- Seals the lid of a junction box on a painting robot against mist and wiping water. 20 a year.
- Datum: the middle of the box's rim, 116 × 124 outside with corners of radius 6.
- The rim is 3 mm wide at the top and both sides, and 8 mm at the bottom. In each corner it widens to a column that reaches 11.5 mm in from both outer edges.
- Lid screws pass at ±52 and ±56 mm. Round each, the lid has a stop 6 mm across that lands on the column and leaves a gap of 2 mm between lid and rim.
- Both faces are printed plastic, slightly rough and not quite flat.
- Four small screws in plastic close the lid, so it can't press hard.
- It is opened now and then and should seal again.

Small screws in plastic can't squeeze solid rubber over a rim this long, and the faces are rough. Soft closed-cell foam follows them at low pressure and doesn't soak up water.

The gap is fixed at 2 mm. With 3 mm foam the squeeze is a third, enough to take up uneven faces.

The outline copies the rim, including the columns, so the foam is supported everywhere and none hangs into the mouth. Four holes of 6.4 mm let the lid's stops through with 0.2 mm all round; without them the foam would hold the stops off the columns. The narrowest land beside a hole is 2.3 mm.

It is laser cut from sheet in one piece, without joints in the corners. That needs no cutting die, which twenty a year wouldn't repay.

CAD program (build123d, mm):

```python
"""Lid gasket."""

from build123d import *

BOX_W = 116
BOX_H = 124
BOX_WALL = 3
BOX_FLOOR = 8
LID_SCREWS = [(a * (BOX_W / 2 - 6), b * (BOX_H / 2 - 6)) for a in (-1, 1) for b in (-1, 1)]
LID_GASKET = 3
LID_STOP = 6
BOX_MOUTH = (BOX_W - 2 * BOX_WALL, BOX_H - BOX_WALL - BOX_FLOOR)


def box_rim():
    """The section of the box's walls, with a column for a lid screw in each corner."""
    with BuildSketch() as mouth:
        with Locations((0, (BOX_FLOOR - BOX_WALL) / 2)):
            Rectangle(*BOX_MOUTH)
        with GridLocations(BOX_W, BOX_H, 2, 2):
            RectangleRounded(23, 23, 3, mode=Mode.SUBTRACT)
    with BuildSketch() as rim:
        RectangleRounded(BOX_W, BOX_H, 6)
        add(mouth.sketch, mode=Mode.SUBTRACT)
    return rim.sketch


with BuildPart() as gasket:
    with BuildSketch():
        add(box_rim())
        with Locations(*LID_SCREWS):
            Circle(LID_STOP / 2 + 0.2, mode=Mode.SUBTRACT)
    extrude(amount=LID_GASKET)

result = gasket.part
```
